- The front half of an outdoor drone dock's skin, over a steel frame. Datum: dock's middle on the slab; y forward, z up.
- Rear half: meets this one at y 8; above z 96 its inner lip runs on to y 14, its outer face leaning from x ±253.4 to ±252.4.
- Frame: faces at x ±249; a steel brace at y 274, z 296 to 299, backs the front wall against a 250 N push.
- Both sides: lid hinges, 54 × 58 mm, at y 226, z 135; air filters, 142 × 104 mm, at y 0, z 155.
- Pad on top: lower edge z 300.6, sloping from y 117 to z 255.6 at y 48; inside faces x ±254.6 and y 276.6; 5 mm foam under z 309, lower in the dip.
- Cabinet panel: 254 × 209 × 3 mm, centred at x 99.5, z 181, flush with the front at y 277. Four M4 screws hold it in 4 mm inserts, at x -20.5 and 219.5, z 100 and 267. Its door well, 229 × 131 mm at z 189, and its sockets pass through the wall; rubber plugs on the well reach x 217.
- Stop button: 22 mm, at x -130, z 250.
- Rating plate: 176 × 108 × 1.2 mm, on the front at x -125, z 130; four 2.2 mm screws, 5 mm from its edges.
- Floor: a 3 mm plate, its underside at z 55; screws of 4.8 mm come up through it at x ±258, y 115.
- Shut lids leave x ±260 above z 130.
- Sun, hosing, -25 to 45 °C; 4,000 a year.

This is a large weatherproof skin with many openings, but the frame takes the loads. ASA keeps its strength in sunlight, and the volume pays for a mould.

The wall is 2.7 mm at the rim and grows to 3.9 mm at half height, because the inside has draft both up and down from there. A plinth widens the foot to x ±269, which makes room for the two screw bosses.

The rim steps in by 1 mm and goes on as a tongue to z 305.5, lower where the pad dips. It squeezes the pad's foam from 5 to 3.5 mm, or 30%.

Behind the cabinet panel the wall thickens to 8 mm at half height, and draft thins it to 6.9 mm at the panel's top. That leaves room for a 3 mm rebate with 0.6 mm all round and a gasket seat 1.45 mm deeper, with at least 2.4 mm behind it.

The panel's screws set that thickness. At them 4.1 mm lies behind the rebate, which holds the 4 mm inserts; a 7 mm wall would leave 3.1 mm, and the inserts would stand out by 0.9 mm. The opening reaches x 218 and clears the door well's rubber plugs by 0.9 mm; if it ended at x 216, they would run into it by 1 mm.

At the rear edge a 6 mm lap covers the other half's lip. It tapers by 1 mm, so springy side walls find each other and draw flush. In the plinth, below z 96, there is no lap: the halves only butt, 0.1 mm apart, and hosing would enter the slit. So polyurethane sealant goes on their edges before they are pushed together, and what squeezes out inside stays as a bead over the joint. The hinge windows are 2 mm larger than the hinges, for sealant.

The part in build123d (millimetres):

```python
"""Front shell. The whole body is built, then its rear half is cut away, and with it the hatches, the windows for the lids' drive rods, the grommets and the side lamp."""

import functools
import math
from build123d import *

SIDES = (1, -1)
CORNERS = ((1, 1), (-1, 1), (-1, -1), (1, -1))
UP, DOWN = (0, 0, 1), (0, 0, -1)
CUT = Mode.SUBTRACT
LEAN = 0.01  # draft of the deep mouldings, mm a mm
PILOT = 0.8  # pilot hole of a thread-forming screw, in screw diameters


def at(x, y, z, way=UP):
    """A place whose z points along way: the side on which a screw's head lies."""
    return Location(Plane((x, y, z), z_dir=way))


BODY_X, BODY_Y, BODY_R = 255, 277, 10  # half sizes, corner radius
FOOT_H, BODY_TOP, BODY_WALL = 55, 300, 2.7
BODY_MID = (FOOT_H + BODY_TOP) / 2
RIM_STEP = 1
RIM_TOP = 305.5
BODY_SEAM, BODY_LAP, LAP_PLAY = 8, 6, 0.1  # a front and a rear half lap behind the lids
LAP_TAPER = 1  # the lap is a scarf: its mouth has 1.1 of room a side, and it draws the springy side walls flush as it shuts
SKIRT_X, SKIRT_TOP, SKIRT_CORNER = 269, 88, 24
NOTCH_Z, NOTCH_LOW, NOTCH_HIGH = 255, 48, 117  # where the trough crosses the side walls
FRONT = Location(Plane((0, BODY_Y, 0), (-1, 0, 0), (0, 1, 0)))
REAR = Location(Plane((0, -BODY_Y, 0), (1, 0, 0), (0, -1, 0)))
HALVES = [Rot(0, 0, 0), Rot(0, 0, 180)]  # +x side, -x side
SHELL_SCREWS = [at(s * 258, y, FOOT_H, DOWN) for s in SIDES for y in (-115, 115)]
FLOOR_T = 3
FRAME_X = 249
WALLS = [h * Location(Plane((FRAME_X, 0, 0), (0, 1, 0), (1, 0, 0))) for h in HALVES]  # the frames' outer faces
DECK_Z = 312
TROUGH_Z = 272
BANK_LOW, BANK_HIGH = 47, 109  # where the trough's banks begin and end
PANEL_W, PANEL_H, PANEL_T, PANEL_GAP, PANEL_SEAL = 254, 209, 3, 0.6, 3.2
PANEL = FRONT * Pos(-99.5, 181)
PANEL_SCREWS = [Pos(s * 120, y) for s in SIDES for y in (86, -81)]
DOOR_W, DOOR_H, DOOR_UP = 222, 124, 8
GASKET_T = 1.45
DOOR = PANEL * Pos(0, DOOR_UP)
STOP = FRONT * Pos(130, 250)
STOP_HOLE = 22.3
PLATE, PLATE_W, PLATE_H, PLATE_T = FRONT * Pos(125, 130), 176, 108, 1.2
PLATE_SCREWS = [Pos(sx * (PLATE_W / 2 - 5), sy * (PLATE_H / 2 - 5), PLATE_T) for sx, sy in CORNERS]
HATCH_W = 106
HATCH_CORNER = 10
HATCH_HOLE = (88, 82, 8)
HATCHES = [REAR * Pos(s * 115, 160) for s in SIDES]
HATCH_SCREW = Pos(0, -47, -1.7)
FILTER, FILTER_W, FILTER_H = Pos(0, 155), 142, 104  # on the frames' outer faces, as the next ones
BEZEL_Z = 223
BEZEL_W = 54
BEZEL_H = 108
SIDE_LAMP = Pos(0, 222, BODY_X - FRAME_X)
GROMMET_Y, GROMMET_Z, GROMMET_HOLE = -178, 124, 20
HINGE_Z = 124
HINGE_Y = 226
BLOCK_W, BLOCK_H, BLOCK_UP = 54, 58, 11
ROD_Y = -231
EYE_D = 8


def peg(d, z0, z1, draft=0.0, mode=Mode.ADD):
    """A round boss or hole at the current places: d across at z0, narrowing toward z1 by draft degrees."""
    way = Plane((0, 0, z0), z_dir=(0, 0, math.copysign(1, z1 - z0)))
    tip = d / 2 - abs(z1 - z0) * math.tan(math.radians(draft))
    add(Solid.make_cone(d / 2, tip, abs(z1 - z0), way) if draft else Solid.make_cylinder(d / 2, abs(z1 - z0), way), mode=mode)


def slab(w, h, z0, z1, r=0.0, draft=0.0, mode=Mode.ADD):
    """A pad or pocket with corners r at the current places: w by h at z0, narrowing toward z1 by draft degrees."""
    with BuildPart() as block:
        with BuildSketch(Plane.XY.offset(z0)):
            RectangleRounded(w, h, r) if r else Rectangle(w, h)
        extrude(amount=abs(z1 - z0), taper=draft)
    add(block.part if z1 > z0 else block.part.mirror(Plane.XY.offset(z0)), mode=mode)


def prism(plane, points, start, end, r=0.0, draft=0.0):
    """An outline with corners r, drawn out along the plane's normal from start to end."""
    with BuildPart() as block:
        with BuildSketch(plane.offset(start)) as outline:
            clockwise = sum(a[0] * b[1] - a[1] * b[0] for a, b in zip(points, [*points[1:], points[0]])) < 0
            Polygon(*(points[::-1] if clockwise else points), align=None)
            if r:
                fillet(outline.vertices(), r)
        extrude(amount=end - start, taper=draft)
    return block.part


def facets(planes, r=0.0, wall=0.0):
    """The convex body behind planes (a point, the outward normal), its edges rounded by r; with wall, the room inside it."""
    core = Solid.make_box(1600, 1600, 1600, Plane((-800, -800, -800)))
    for point, normal in planes:
        core = core.split(Plane(point, z_dir=normal).offset(-wall), Keep.BOTTOM)
    return core.fillet(r - wall, core.edges()) if r else core


def pair(point, normal, axis):
    """A facet and its mirror image along axis 0 (x) or 1 (y)."""
    return [tuple(tuple(s * v if k == axis else v for k, v in enumerate(p)) for p in (point, normal)) for s in SIDES]


def creases(body, inside=True, least=20):
    """The edges at which a body's faces meet in an inside corner, or else in an outside one, of more than least degrees."""
    sides, found = {}, ShapeList()
    for face in body.faces():
        for edge in face.edges():
            sides.setdefault(edge, []).append(face.normal_at(edge @ 0.5))
    for edge, (first, *other) in sides.items():  # an edge runs anticlockwise round its first face
        if other and first.get_angle(other[0]) > least and (first.cross(other[0]).dot(edge % 0.5) < 0) == inside:
            found.append(edge)
    return found


def holes(places, d, deep, above=0.0, draft=0.0):
    """A hole under each screw place."""
    with Locations(*places):
        peg(d, above, -deep, draft, CUT)


def each(frames, places):
    """Every place in every frame."""
    return [frame * place for frame in frames for place in places]


def skirt(wall=0.0):
    """The plinth that stands out under the shut lids."""
    planes = [((0, 0, FOOT_H - 2 * wall), DOWN), *pair((SKIRT_X, 0, FOOT_H), (1, 0, 2 * LEAN), 0), *pair((SKIRT_X, 0, SKIRT_TOP), (0.7, 0, 1), 0), *pair((0, BODY_Y - 0.8, FOOT_H), (0, 1, 2 * LEAN), 1)]
    return facets(planes + [((sx * SKIRT_X, sy * (BODY_Y - SKIRT_CORNER + 3), FOOT_H), (sx, sy, 2 * LEAN)) for sx, sy in CORNERS], wall=wall)


def above_notch(top, bottom, low, high):
    """All that lies above a level line with a notch across the side walls."""
    edge = [(s * y, h) for s, run in ((-1, 1), (1, -1)) for y, h in [(400, top), (high, top), (low, bottom)][::run]]
    return prism(Plane.YZ, edge + [(400, 500), (-400, 500)], -400, 400)


def rim_line(z=0.0):
    """All that lies above the body's rim."""
    return above_notch(BODY_TOP + z, NOTCH_Z + z, NOTCH_LOW, NOTCH_HIGH)


def tongue_line(z=0.0):
    """All that lies above the rim's tongue, which keeps an even distance from the pad."""
    down = DECK_Z - RIM_TOP - z
    shift = down * math.tan(math.atan2(DECK_Z - TROUGH_Z, BANK_HIGH - BANK_LOW) / 2)
    return above_notch(DECK_Z - down, TROUGH_Z - down, BANK_LOW + shift, BANK_HIGH + shift)


def frame_ring(w, h, r, inner, outer, z0, z1, draft=0.0):
    """A ring that follows a rounded rectangle, from inner to outer outside it."""
    with BuildPart() as ring:
        slab(w + 2 * outer, h + 2 * outer, z0, z1, r + outer, draft)
        slab(w + 2 * inner, h + 2 * inner, z1, z0, r + inner, draft, CUT)
    return ring.part


def hatch_outline(grow=0.0):
    half, corner = HATCH_W / 2 + grow, HATCH_W / 2 - HATCH_CORNER + grow / 2
    return [(half, corner), (corner, half), (-corner, half), (-half, corner), (-half, -corner), (-corner, -half), (corner, -half), (half, -corner)]


@functools.cache
def body_room():
    """The inside of the body shell, with draft from half height, less the ledges behind the panel and the hatches."""
    with BuildPart() as room:
        for z in (FOOT_H - 1, RIM_TOP + 1):
            slab(2 * (BODY_X - BODY_WALL), 2 * (BODY_Y - BODY_WALL), z, BODY_MID, BODY_R - BODY_WALL, 0.53)
        add(skirt(BODY_WALL))
        fillet([e for e in creases(room.part, inside=False) if FOOT_H < e.center().Z < BODY_MID and abs(e.center().X) > BODY_X], BODY_WALL / 2)
        for place, w, h, corner in [(PANEL, PANEL_W, PANEL_H, 7), *((p, HATCH_W, HATCH_W, HATCH_CORNER + 1.5) for p in HATCHES)]:
            x, y, z = place.position
            out = math.copysign(1, y)
            planes = [((x, y, z), (0, out, 0)), *(((x, y, z + s * (h / 2 + 3)), (0, 0, s)) for s in SIDES)]
            planes += [((x, y - out * 8, BODY_MID), (0, -out, s * LEAN)) for s in SIDES]  # leaves 4.1 behind the rebate at the panel's screws, for inserts 4 long
            planes += [((x + sx * (w / 2 + 3.5), y, BODY_MID), (sx, 0, sz * LEAN)) for sx, sz in CORNERS]
            planes += [((x + sx * (w / 2 + 3 - corner), y, z + sz * (h / 2 + 3)), (sx, 0, sz)) for sx, sz in CORNERS]
            add(facets(planes), mode=CUT)
    return room.part


@functools.cache
def body_shell():
    with BuildPart() as shell:
        slab(2 * BODY_X, 2 * BODY_Y, FOOT_H, RIM_TOP, BODY_R)
        add(skirt())
        fillet(creases(shell.part).filter_by(Axis.Y), BODY_WALL / 2)
        add(body_room(), mode=CUT)
        add(tongue_line(), mode=CUT)
        with BuildPart(mode=CUT):
            add(frame_ring(2 * BODY_X, 2 * BODY_Y, BODY_R, -RIM_STEP, 2, NOTCH_Z - 1, RIM_TOP))
            add(rim_line(), mode=Mode.INTERSECT)
        with BuildPart():  # bosses in the plinth
            with Locations(*SHELL_SCREWS):
                peg(9.6, FOOT_H - SKIRT_TOP - 12, -FLOOR_T, 0.6)
            add(skirt(BODY_WALL / 2), mode=Mode.INTERSECT)
        holes(SHELL_SCREWS, PILOT * 4.8, 36, -FLOOR_T, 0.55)
        with Locations(PANEL):  # the cabinet's rebate and opening
            slab(PANEL_W + 2 * PANEL_GAP, PANEL_H + 2 * PANEL_GAP, 0, -PANEL_T, 10.6, mode=CUT)
            slab(DOOR_W - 6, PANEL_H - 18, 0, -9, 6, 1, CUT)
            add(frame_ring(PANEL_W, PANEL_H, 10, -PANEL_SEAL - 0.2, PANEL_GAP, -PANEL_T - GASKET_T, -PANEL_T), mode=CUT)
        with Locations(DOOR):
            slab(DOOR_W + 15, DOOR_H + 12, 0, -9, 6, 1, CUT)  # clears the rubber plugs on the door well
        holes(each([PANEL], PANEL_SCREWS), 5, 9)
        with Locations(*HATCHES):
            add(prism(Plane.XY, hatch_outline(0.8), -PANEL_T, 1, 6), mode=CUT)
            with Locations((0, 3)):
                slab(*HATCH_HOLE[:2], 0, -9, HATCH_HOLE[2], 1, CUT)
        holes(each(HATCHES, [HATCH_SCREW]), 4, 8)
        holes([STOP], STOP_HOLE, 5)
        holes(each([PLATE], PLATE_SCREWS), PILOT * 2.2, 6)
        for wall, s in zip(WALLS, SIDES):  # windows for filter, rod and hinges
            for x, y, w, h, r in [(0, FILTER.position.Y, FILTER_W, FILTER_H, 12), (s * ROD_Y, BEZEL_Z, BEZEL_W, BEZEL_H, 5), *((k * HINGE_Y, HINGE_Z + BLOCK_UP, BLOCK_W, BLOCK_H, 3) for k in SIDES)]:
                with Locations(wall * Pos(x, y)):
                    slab(w + 2, h + 2, 6.5, 0, r + 1, 1, CUT)
            holes([wall * Pos(s * GROMMET_Y, GROMMET_Z, 7)], GROMMET_HOLE, 7)
            with Locations(wall * Pos(0, 78)):  # recess in the plinth
                slab(110, 8, 21, 18.7, 3, 1, CUT)
        holes([WALLS[0] * SIDE_LAMP], EYE_D + 0.1, 5)
    return shell.part


def behind_seam(play=0.0):
    root = BODY_X - RIM_STEP - 0.5 - LAP_PLAY + play
    edge = [(400, -400), (400, BODY_SEAM + play), (root, BODY_SEAM + play), (root - LAP_TAPER, BODY_SEAM + BODY_LAP + play)]
    return prism(Plane.XY, edge + [(-x, y) for x, y in edge[::-1]], 0, 400)


mode = CUT
play = LAP_PLAY

with BuildPart() as half:
    add(body_shell())
    add(behind_seam(play), mode=mode)  # in the plinth the halves only butt, and sealant closes the slit

result = half.part
```
